Owners open this lid to empty a pool robot's filter, and the pump's jet leaves through it. It lives in sun and chlorine; 60,000 a year. With x back from the front axle, y from the middle and z from the pool floor, it closes the shell's opening from x 100 back, up to 128 mm either side. Ahead of that a front cover carries on the same crown, with a sunk shelf for the lid's tongue and the latch, which hooks under it. The lid swings 115 degrees on two 2.5 mm pins held in the shell at x 276, z 224.5. There it meets fixed fingers at x 255.5, z 227, y ±42, and must bear 30 N at its tip, 230 mm from the hinge. A latch with arms at y ±29.5 turns on a 3 mm pin at x 88, z 222, and a 7 mm spring pushes up at x 77.5, z 225. A duct panel is screwed on from below with 3.5 mm screws at x 155 and 222, y ±68, z 199.5. It traps a grille under the outlet, x 243 to 284 and 67 mm wide.

The hard case is the open lid. 30 N at 230 mm, against fingers about 20 mm from the hinge, gives some 345 N, or 170 N on each side. I therefore run the two inner hinge eyes on downward as solid legs, about 4 mm thick. They meet the fingers directly, so the skin's thin edge doesn't have to.

The rest is a domed 2.5 mm skin in ASA, which stands the sun. A tongue runs forward to carry the latch. A ridge rises to the outlet, with a hollow on each side, and leaves height under it for the duct. A skirt at the rear closes the gap round the hinge.

Four bosses take the duct panel's screws. The hinge holes are 2.7 mm, so the lid turns freely on its pins. The latch pin's hole is 2.96 mm, so that pin stays put. Pins on slides form both sets of holes in the mould.

The model, in build123d:

```python
"""Lid."""

from functools import cache
from math import acos, cos, hypot, radians, sin, tan
from build123d import *

WALL = 2.5
DRAFT = 0.6
SLIP = 0.2  # play of moulded fits
PRESS = 0.04
SMALL, MEDIUM, LARGE = 2.9, 3.5, 4.2  # thread-forming screws
PILOT = {SMALL: 2.3, MEDIUM: 2.8, LARGE: 3.3}
BOSS = {SMALL: 6.6, MEDIUM: 7.6, LARGE: 8.8}
DECK = (205, 0.0875)  # the rim's plane: its height over the front axle, and its rise to the rear
OPENING = [(-10, 0), (-7, 58), (0, 92), (18, 118), (48, 128), (100, 128), (165, 125), (220, 117), (253, 103), (268, 78), (274, 48), (277, 0)]
SEAM = 0.8
CROWN_FROM, CROWN_STEP, CROWN = -35, 35, [-4, 2.5, 10, 16.5, 19.3, 19.5, 18.3, 16.3, 13.5, 10.5, 7]  # the deck's height over the rim
CROWN_ACROSS = [(0, 1), (45, 0.93), (85, 0.62), (110, 0.3), (130, 0), (150, -0.33)]
SCOOP_X = (204, 250, 285)  # the ridge's waist, and the outlet's front and rear
SCOOP_ROWS = [  # height; front edge at the ridge and at the rim; half the ridge's width in front and at those three places
    (0, 147, 113, 66, (63, 68, 56)), (2.8, 136, 106, 51, (48, 56, 45)), (9, 127, 103, 39, (36, 46, 35)), (17, 123, 101, 32, (29, 40.5, 29)), (27, 121, 100, 28, (25, 38, 26))]
SCOOP_ROUND, OUTLET_TOP = 5, (311.4, -0.26)
OUTLET_RAMP = [(190, 234), (229.5, 239.8, 25), (247, 260)]
MOUTH_FRONT, MOUTH_REAR, MOUTH_WIDE, MOUTH_NARROW = 243.5, 284, 33.5, 29
NOTCH_HALF = 56.5
HINGE_X = 276
HINGE_Z = 224.5
HINGE_PIN = 2.5
LID_SWING = 115
TAIL, TAIL_FOOT = [(250, NOTCH_HALF - 0.6), (280, NOTCH_HALF - 0.6, 7), (288, 33, 50), (290, 0, 200)], 213.5  # the lid's skirt in the shell's notch
NOTCH_FRONT = 262.7
STOP_X = 255.5
STOP_Y = 42
STOP_Z = 226.6
STOP_THICK = 4
LEG_REAR = 288
SEAM_X = 100
TONGUE = [(SEAM_X, 150), (SEAM_X, 57, 13), (45, 41)]  # half of the seam round the lid's tongue and the latch
LATCH_FRONT = 44
LATCH_REAR = 72
LATCH_BOW = 3
PIVOT_X = 88
PIVOT_Z = 222
PIVOT_D = 3
LATCH_SWING = 15
ARM_Y = 29.5
SPRING_X = 77.5
SPRING_TOP = 225
SPRING_D = 7
DUCT_FLOOR = 197
DUCT_SCREWS = [(155, 68), (222, 68)]


def lean(height, draft=DRAFT):
    return abs(height) * tan(radians(draft))


def deck(x):
    return DECK[0] + DECK[1] * x


def both(half):
    """A whole outline from the corners of its +y half."""
    return [*half, *((p[0], -p[1], *p[2:]) for p in half[::-1] if p[1])]


def pairs(*places):
    return [(x, s * y) for x, y in places for s in (-1, 1)]


def outline(corners, grow=0.0):
    """A closed wire through corners (x, y) or (x, y, radius), moved outward by grow."""
    spots = [Vector(*c[:2]) for c in corners]
    turn = 1 if sum(a.cross(b).Z for a, b in zip(spots, spots[1:] + spots[:1])) > 0 else -1
    rounds = []
    for k, p in enumerate(spots):
        u, v = (p - spots[k - 1]).normalized(), (spots[(k + 1) % len(spots)] - p).normalized()
        p = p + Vector(u.Y + v.Y, -u.X - v.X) * (turn * grow / (1 + u.dot(v)))
        r = corners[k][2] if len(corners[k]) > 2 else 0
        r = r and max(r + (grow if turn * u.cross(v).Z > 0 else -grow), 0.4)
        half = acos(min(u.dot(v), 1)) / 2
        rounds.append((p - u * (r * tan(half)), r and p + (v - u).normalized() * (r / cos(half) - r), p + v * (r * tan(half))))
    edges = []
    for (a, mid, b), after in zip(rounds, rounds[1:] + rounds[:1]):
        edges += [Edge.make_three_point_arc(a, mid, b)] if isinstance(mid, Vector) else []
        edges.append(Edge.make_line(b, after[0]))
    return Wire(edges)


def sketch(corners, at=0.0, grow=0.0, on=Plane.XY):
    """The face inside these corners, looking along the plane's normal."""
    face = Face(outline(corners, grow))
    return on.offset(at) * (face if face.normal_at().Z > 0 else -face)


def block(corners, start, end, draft=DRAFT, grow=0.0, on=Plane.XY):
    """The outline at start, drawn to end and narrowing on its way by the draft."""
    way = on.z_dir * (1 if end > start else -1)
    solid = Solid.extrude(sketch(corners, start, grow, on), way * abs(end - start))
    if not draft:
        return solid
    sides = [f for f in solid.faces() if abs(f.normal_at().dot(way)) < 0.5]
    return solid.draft(sides, Plane(on.offset(start).origin, z_dir=way), draft)


def across(corners, y0=-250, y1=250, grow=0.0):
    """A side profile (x, z), drawn from y0 to y1."""
    return block(corners, -y0, -y1, 0, grow, Plane.XZ)


def slab(x0, x1, y0, y1, z0, z1):
    return Solid.make_box(abs(x1 - x0), abs(y1 - y0), abs(z1 - z0), Plane((min(x0, x1), min(y0, y1), min(z0, z1))))


def peg(x, y, start, end, d, draft=DRAFT, on=Plane.XY):
    """A round of diameter d at start that narrows toward end by the draft."""
    at = Plane(on.from_local_coords((x, y, start)), x_dir=on.x_dir, z_dir=on.z_dir * (1 if end > start else -1))
    long = abs(end - start)
    return Solid.make_cone(d / 2, d / 2 - lean(long, draft), long, at) if draft else Solid.make_cylinder(d / 2, long, at)


def hole(x, y, start, end, d, on=Plane.XY):
    return peg(x, y, start, end, d, 0, on)


def bore_y(x, z, y0, y1, d):
    return hole(x, z, -y0, -y1, d, Plane.XZ)


def boss(x, y, tip, root, screw):
    return peg(x, y, tip, root, BOSS[screw], -DRAFT)


def pilot(x, y, mouth, end, screw):
    """A screw's core hole, with its lead-in."""
    way = 1 if end > mouth else -1
    return peg(x, y, mouth, end, PILOT[screw] + 0.1, 0.55).fuse(peg(x, y, mouth, mouth + way * 0.6, PILOT[screw] + 0.8, 40))


def rib(a, b, root, tip, thick):
    """A straight rib from a to b, of that thickness at its tip."""
    n = (Vector(*b) - Vector(*a)).normalized().cross(Vector(0, 0, thick / 2))
    return block([(p[0] + s * n.X, p[1] + s * n.Y) for p, s in ((a, 1), (b, 1), (b, -1), (a, -1))], tip, root, -DRAFT)


def under(plane, drop=0.0, x0=-100, x1=400):
    """All that lies below a plane (height at x = 0, rise)."""
    return across([(x0, 0), (x1, 0), *((x, plane[0] + plane[1] * x - drop) for x in (x1, x0))])


def flipped(solid):
    return solid.mirror(Plane.XZ)


def cut(*tools):
    add(list(tools), mode=Mode.SUBTRACT)


def keep(tool):
    add(tool, mode=Mode.INTERSECT)


def common(a, b):
    return max((a & b).solids(), key=lambda solid: solid.volume)


def ring(half, plane, like, drop=0.0):
    """A smooth closed section through the points of its +y half, lifted onto a plane, and spaced as the outline like."""
    model = both(like[::-1])
    run = [0.0]
    for a, b in zip(model, model[1:] + model[:1]):
        run.append(run[-1] + hypot(b[0] - a[0], b[1] - a[1]))
    spots = [Vector(x, y, plane[0] + plane[1] * x - drop) for x, y in both(half[::-1])]
    across_rear = Vector(0, half[-2][1] / run[1], 0)
    return Wire([Edge.make_spline(spots, [across_rear] * 2, periodic=True, parameters=run, scale=False)])


def opening(out, plane=DECK, drop=0.0):
    """The shell's opening, widened by out (one size, or one for each point)."""
    spots, half = [Vector(*p) for p in both(OPENING)], []
    for k, far in enumerate(out if isinstance(out, list) else [out] * len(OPENING)):
        back, ahead = spots[k] - spots[k - 1], spots[k + 1] - spots[k]
        along = (back.normalized() * ahead.length + ahead.normalized() * back.length).normalized()
        half.append((spots[k].X - along.Y * far, spots[k].Y + along.X * far if OPENING[k][1] else 0))
    return ring(half, plane, OPENING, drop)


def opening_prism(out):
    return Solid.extrude(Face(opening(out, (140, 0))), (0, 0, 125))


@cache
def dome(drop=0.0):
    """The crowned deck that the front cover, the latch and the lid share."""
    sections = []
    for k, crown in enumerate(CROWN):
        x = CROWN_FROM + k * CROWN_STEP
        arch = [Vector(x, y, deck(x) + 0.5 + crown * part - drop) for y, part in [*((-y, p) for y, p in CROWN_ACROSS[:0:-1]), *CROWN_ACROSS]]
        feet = [arch[-1], Vector(x, arch[-1].Y, 130 - drop), Vector(x, arch[0].Y, 130 - drop), arch[0]]
        sections.append(Wire([Edge.make_spline(arch, parameters=[p.Y for p in arch]), *(Edge.make_line(a, b) for a, b in zip(feet, feet[1:]))]))
    return Solid.make_loft(sections)


def on_plane(corners, plane, drop=0.0, grow=0.0):
    tilt = Plane((0, 0, plane[0] - drop), x_dir=(1, 0, plane[1]), z_dir=(-plane[1], 0, 1))
    return tilt * outline([(c[0] * hypot(1, plane[1]), *c[1:]) for c in corners], grow)


@cache
def scoops(drop=0.0):
    """The two hollows beside the lid's ridge and outlet."""
    rows = [on_plane([(rim - 5, 160), (ridge, wide, 27), *zip(SCOOP_X, halves, (90, 30, 12)), (330, halves[-1] - 22), (330, 160)], DECK, drop - high, drop * min(high / 20, 0.7))
            for high, ridge, rim, wide, halves in SCOOP_ROWS]
    scoop = Solid.make_loft(rows)
    return scoop, flipped(scoop)


def mouth(stretch=1.0):
    """Corners of the outlet's mouth, seen from above; or stretched, as they lie on its sloping face."""
    half = [(MOUTH_FRONT - 0.5, 0, 150), (MOUTH_FRONT + 1, MOUTH_WIDE + 0.7, 9), (MOUTH_REAR - 2.5, MOUTH_NARROW, 9), (MOUTH_REAR + 0.3, 0, 120)]
    return [(x * stretch, *rest) for x, *rest in both(half)]


def tail(grow=0.0):
    return block(both(TAIL), TAIL_FOOT + grow, 256, 2, grow)


@cache
def lid_body(drop=0.0):
    """The lid's skin with its ridge and outlet, or what lies more than drop under it."""
    outlet = across([*OUTLET_RAMP, (312, 260), (312, 200), (OUTLET_RAMP[0][0], 200)], -75, 75, -drop)
    if drop:
        return common(dome(drop).fuse(outlet), under(OUTLET_TOP, drop, x1=305)).cut(*scoops(drop))
    crown = dome().cut(*scoops())
    brinks = [e for e in max(crown.faces(), key=lambda f: f.center().Z).edges() if SEAM_X < (e @ 0.5).X < 312 and abs((e @ 0.5).Y) < 120]
    return common(crown.fillet(SCOOP_ROUND, brinks).fuse(outlet.cut(*scoops())), under(OUTLET_TOP, x1=305))


def lid_room(drop):
    """The hollow under the lid, as far back as its skirt."""
    return lid_body(drop).cut(slab(HINGE_X - 4, 400, -NOTCH_HALF, NOTCH_HALF, TAIL_FOOT - drop / 10, 300).cut(tail(-drop)))


def latch_outline(grow=0.0):
    (_, root, _), (tip_x, tip) = TONGUE[1:]
    side = lambda x: tip + (root - tip) * (x - tip_x) / (SEAM_X - tip_x) + grow
    return [(LATCH_FRONT - LATCH_BOW, 0, 300), (LATCH_FRONT + 1, side(LATCH_FRONT + 1), 5), (LATCH_REAR, side(LATCH_REAR), 0.8), (LATCH_REAR - 2 * LATCH_BOW, 0, 190)]


def latch_pin_bore(d, y0=-60, y1=60):
    return bore_y(PIVOT_X, PIVOT_Z, y0, y1, d)


def lid_hinge_bores():
    return [bore_y(HINGE_X, HINGE_Z, s * (STOP_Y - 4), s * 150, HINGE_PIN + SLIP) for s in (-1, 1)]


def shut(x, z):
    """Where a point of the wide open lid lies when the lid is shut."""
    far, up, turn = x - HINGE_X, z - HINGE_Z, radians(LID_SWING)
    return HINGE_X + far * cos(turn) - up * sin(turn), HINGE_Z + far * sin(turn) + up * cos(turn)


def lid_legs():
    """The lid's inner hinge eyes run on down as legs, which meet the shell's fingers when it is wide open."""
    pad = [shut(STOP_X + 4.3, STOP_Z + 5), shut(STOP_X + 2.7, STOP_Z), shut(STOP_X - 2.5, STOP_Z)]
    heel = [(LEG_REAR - 0.2, pad[-1][1] + 1.5), (LEG_REAR, TAIL_FOOT + 0.2), (HINGE_X + 7.2, TAIL_FOOT + 4), (HINGE_X + 7.2, 240)]
    side = [(HINGE_X - 4.3, 240), (HINGE_X - 4, TAIL_FOOT - 3.5), *pad, *heel]
    return [common(common(across(side), rib((260, y), (300, y), 240, pad[-1][1] - 1, STOP_THICK - 0.2)), lid_body(WALL / 2)) for y in (-STOP_Y, STOP_Y)]


LATCH_TAIL = PIVOT_Z + 5.5
LATCH_STOP = PIVOT_Z + (PIVOT_X - LATCH_REAR - 2) * tan(radians(LATCH_SWING)) - 0.79 / cos(radians(LATCH_SWING))

edge = [-SEAM] * 8 + [-SEAM - 0.2, -2, -2.4, -2.4]
with BuildPart() as lid:
    add(lid_body())
    keep(opening_prism(edge).fuse(tail()))
    keep(block(both([*TONGUE[::-1], (300, 150)]), 150, 260, 0, -SEAM / 2))
    cut(block(both(latch_outline(5)), 150, 260, 0, 1.2), slab(0, LATCH_FRONT + 10, -80, 80, 150, 260))
    cut(lid_room(WALL), slab(HINGE_X - 5, 400, -NOTCH_HALF, NOTCH_HALF, TAIL_FOOT - 1, TAIL_FOOT))
    cut(block(mouth(), 230, 260, 0))
    cut(*(slab(NOTCH_FRONT + 8, 320, s * (NOTCH_HALF - 0.5), s * 90, 200, 240) for s in (-1, 1)))
    # hinge eyes, bosses of the duct panel and seats of the latch
    add(lid_legs())
    add([boss(x, y, DUCT_FLOOR + WALL, deck(x) - WALL / 2, MEDIUM) for x, y in pairs(*DUCT_SCREWS)])
    cut(*(pilot(x, y, DUCT_FLOOR + WALL, deck(x) - WALL - 0.5, MEDIUM) for x, y in pairs(*DUCT_SCREWS)))
    seats = [peg(SPRING_X, 0, SPRING_TOP, 235, SPRING_D + 1, -DRAFT), peg(SPRING_X, 0, SPRING_TOP - 2.5, SPRING_TOP, SPRING_D - 2.5, -5)]
    for s in (-1, 1):
        seats += [rib((PIVOT_X - 4.5, s * (ARM_Y + 3.6)), (PIVOT_X + 4.5, s * (ARM_Y + 3.6)), 238, PIVOT_Z - 4, 2.8),
                  rib((PIVOT_X + 5, s * (ARM_Y - 1)), (PIVOT_X + 9, s * (ARM_Y - 1)), 238, LATCH_TAIL, 2.4),
                  rib((LATCH_REAR + 2, s * ARM_Y), (LATCH_REAR + 6, s * ARM_Y), 238, LATCH_STOP, 2.4)]
    add([common(seat, dome(WALL / 2)) for seat in seats])
    cut(latch_pin_bore(PIVOT_D - PRESS), *lid_hinge_bores())

result = lid.part
```
